- Fixed housing of a robot joint's reduction gear. It bolts to the arm and holds a ring of pins, two bearings and a seal.
- Levels from midway between the bearings, plus toward the motor; angles anticlockwise, seen from there.
- Pins: forty, 6 mm diameter, on a 154 mm circle, from −12.4 to 12.4. They turn. Lobed discs inside them sweep to radius 77.
- Bearings: 165 mm outside, 12.5 to 22, both sides.
- Seal: 180 × 10, from −26.5 to −36.5.
- Arm: face at 11, bore 190 H7, 2 mm O-ring cord. Eight M8 screws on a 206 mm circle from 0°; eight M8 threads from 11.25°, opposed 6 mm pin holes at 22.5° and 8 mm at 67.5°.
- Room: diameter 250; link's rim from −38.
- Loads: 1,960 N m, 1.7 kN on a pin, 1,735 N m tilt, 7,840 N thrust.
- Pin position errors appear as output backlash.
- 10,000 a year.

Pin position matters most, so the grooves come first and the bearing seats are ground from them. The grooves are half-round in a land of radius 77.4, which clears the discs by 0.4 mm. This land is the smallest bore, so a broach passes straight through and cuts all forty grooves at once.

A pin lies in a groove of nearly its own radius. At peak it presses with 1.7 kN over about 6 × 11 mm, or 26 MPa, so unhardened ductile iron is enough. Sand casting gives the stepped ring and its flange, 15 mm thick and 222 mm across, leaving 8 mm outside the bolt circle.

The 190 mm spigot leaves 12.5 mm of wall round the bearings and 5 mm round the seal. Its O-ring groove is 1.5 mm deep, which squeezes the cord by a quarter. Reliefs 1.5 mm wide let the grinding wheel run out at the bearing shoulders. The seal's bore has a tapered lead-in.

CAD program (build123d, mm):

```python
"""Case."""

from math import cos, hypot, radians, sin, tan
from build123d import *

EDGE = 0.3
O_RING_EDGE = 0.2  # of the O-ring grooves, to ISO 3601-2
LEAD_IN = 0.5
BORE_LEAD_IN = 0.6
SEAT_PRESS = 0.02
RELIEF_W, RELIEF_DEPTH = 1.5, 0.25  # run-out of the grinding wheel at a shoulder
DRILL_POINT = 140
FLANGE_D, FLANGE_FRONT, FLANGE_REAR = 222, 11, -4
SPIGOT_D, CASE_FRONT = 190, 22  # h7
CASE_REAR = -37
O_GROOVE_D, O_GROOVE_W, O_GROOVE_Z = 187, 2.7, 16  # for the arm's O-ring of 2 mm cord
BOLT_CIRCLE_R = 103
BOLT_COUNT, BOLT_HOLE_D = 8, 9  # ISO 273 medium for M8
FLANGE_THREAD_D, FLANGE_THREAD_ANGLE = 8, 11.25
FLANGE_PIN_HOLES = ((6, 22.5), (8, 67.5))  # H7 diameter and angle of each opposed pair
PIN_COUNT, PIN_CIRCLE_R, PIN_D = 40, 77, 6
PIN_ZONE = 12.5  # half the width of the grooved land
LAND_R = PIN_CIRCLE_R + 0.4  # clears the lobe tips, which reach the pin circle
GROOVE_EDGE_R = 0.2
LOBES = PIN_COUNT - 1
LOBE_PHASE = 360 / LOBES / 4  # a quarter pitch, so that the same disc turned over is half a pitch on
MAIN_OD = 165
SEAL_OD = 180
SEAL_SEAT = -26.5
SEAL_LEAD_L, SEAL_LEAD_R = 2, 0.8  # of the case's bore
CASE_TURN = 26.4
CARRIER_TURN = 43.5
CRANK_TURN = 29
GROOVE_PHASE = ((LOBES * (CARRIER_TURN + LOBE_PHASE) + CRANK_TURN) / PIN_COUNT - CASE_TURN) % (360 / PIN_COUNT)


def polar(radius, angle):
    return radius * cos(radians(angle)), radius * sin(radians(angle))


def circle_of(radius, count, start=0):
    return [polar(radius, start + k * 360 / count) for k in range(count)]


BOLT_SPOTS = circle_of(BOLT_CIRCLE_R, BOLT_COUNT)
FLANGE_THREAD_SPOTS = circle_of(BOLT_CIRCLE_R, BOLT_COUNT, FLANGE_THREAD_ANGLE)
PIN_SPOTS = circle_of(PIN_CIRCLE_R, PIN_COUNT, GROOVE_PHASE)


def chamfered(corners):
    """The points of a closed outline; a corner with a third number is broken by that much."""
    points = []
    for before, corner, after in zip([corners[-1], *corners], corners, [*corners[1:], corners[0]]):
        if len(corner) == 2:
            points.append(corner)
            continue
        r, z, size = corner
        for other in (before, after):
            share = size / hypot(other[0] - r, other[1] - z)
            points.append((r + (other[0] - r) * share, z + (other[1] - z) * share))
    return points


def section(*corners):
    """Half section (radius, level) of a round piece."""
    with BuildSketch(Plane.XZ) as sketch:
        with BuildLine():
            Polyline(chamfered(corners), close=True)
        make_face()
    return sketch.sketch


def hole_tool(*steps, mouth, far_mouth=0, pointed=False):
    """The room of a hole down from z = 0: steps of (diameter, depth), chamfered mouths, a drill's point."""
    corners, top = [(0, 0), (steps[0][0] / 2 + mouth, 0)], mouth
    for diameter, depth in steps:
        corners += [(diameter / 2, -top), (diameter / 2, -depth)]
        top = depth
    radius = steps[-1][0] / 2
    if far_mouth:
        corners[-1:] = [(radius, far_mouth - top), (radius + far_mouth, -top)]
    with BuildPart(mode=Mode.PRIVATE) as tool:
        revolve(section(*corners, (0, -top - pointed * radius / tan(radians(DRILL_POINT / 2)))), Axis.Z)
    return tool.part


def on_face(spots, level, rear=False):
    return [Location((x, y, level), (180 * rear, 0, 0)) for x, y in spots]


def at_level(edges, level):
    return edges.filter_by(lambda edge: abs(edge.center().Z - level) < 1e-6)


def grooved_bore():
    """Outline of the case's land with the half-round grooves of the ring pins."""
    with BuildSketch(mode=Mode.PRIVATE) as sketch:
        with Locations(Rot(Z=GROOVE_PHASE)):
            Circle(LAND_R)
        with Locations(PIN_SPOTS):
            Circle(PIN_D / 2)
        fillet([v for v in sketch.vertices() if abs(hypot(v.X, v.Y) - LAND_R) < 1e-6], GROOVE_EDGE_R)
    return sketch.sketch


seat_r, spigot_r, flange_r = (MAIN_OD - SEAT_PRESS) / 2, SPIGOT_D / 2, FLANGE_D / 2
flange_t = FLANGE_FRONT - FLANGE_REAR
with BuildPart() as case:
    revolve(section(
        (LAND_R, PIN_ZONE, EDGE), (seat_r, PIN_ZONE), (seat_r, CASE_FRONT, BORE_LEAD_IN), (spigot_r, CASE_FRONT, LEAD_IN),
        (spigot_r, FLANGE_FRONT), (flange_r, FLANGE_FRONT, LEAD_IN), (flange_r, FLANGE_REAR, LEAD_IN), (spigot_r, FLANGE_REAR),
        (spigot_r, CASE_REAR, LEAD_IN), (SEAL_OD / 2 + SEAL_LEAD_R, CASE_REAR), (SEAL_OD / 2, CASE_REAR + SEAL_LEAD_L),
        (SEAL_OD / 2, SEAL_SEAT), (seat_r, SEAL_SEAT, BORE_LEAD_IN), (seat_r, -PIN_ZONE), (LAND_R, -PIN_ZONE)), Axis.Z)
    # Reliefs of the bearing seats
    with Locations([(0, 0, side * (PIN_ZONE + RELIEF_W / 2)) for side in (-1, 1)]):
        Cylinder(MAIN_OD / 2 + RELIEF_DEPTH, RELIEF_W, mode=Mode.SUBTRACT)
    # O-ring groove
    with BuildSketch(Plane.XY.offset(O_GROOVE_Z)):
        Circle(flange_r)
        Circle(O_GROOVE_D / 2, mode=Mode.SUBTRACT)
    extrude(amount=O_GROOVE_W, mode=Mode.SUBTRACT)
    chamfer([at_level(case.edges(), z).sort_by(SortBy.LENGTH)[-1] for z in (O_GROOVE_Z, O_GROOVE_Z + O_GROOVE_W)], O_RING_EDGE)
    # Half-round grooves of the ring pins
    extrude(grooved_bore(), amount=PIN_ZONE, both=True, mode=Mode.SUBTRACT)
    # Flange holes
    with Locations(on_face(BOLT_SPOTS, FLANGE_FRONT)):
        add(hole_tool((BOLT_HOLE_D, flange_t), mouth=EDGE, far_mouth=EDGE), mode=Mode.SUBTRACT)
    with Locations(on_face(FLANGE_THREAD_SPOTS, FLANGE_FRONT)):
        add(hole_tool((FLANGE_THREAD_D, flange_t), mouth=EDGE, far_mouth=EDGE), mode=Mode.SUBTRACT)
    for diameter, angle in FLANGE_PIN_HOLES:
        with Locations(on_face(circle_of(BOLT_CIRCLE_R, 2, angle), FLANGE_FRONT)):
            add(hole_tool((diameter, flange_t), mouth=EDGE, far_mouth=EDGE), mode=Mode.SUBTRACT)

result = case.part
```
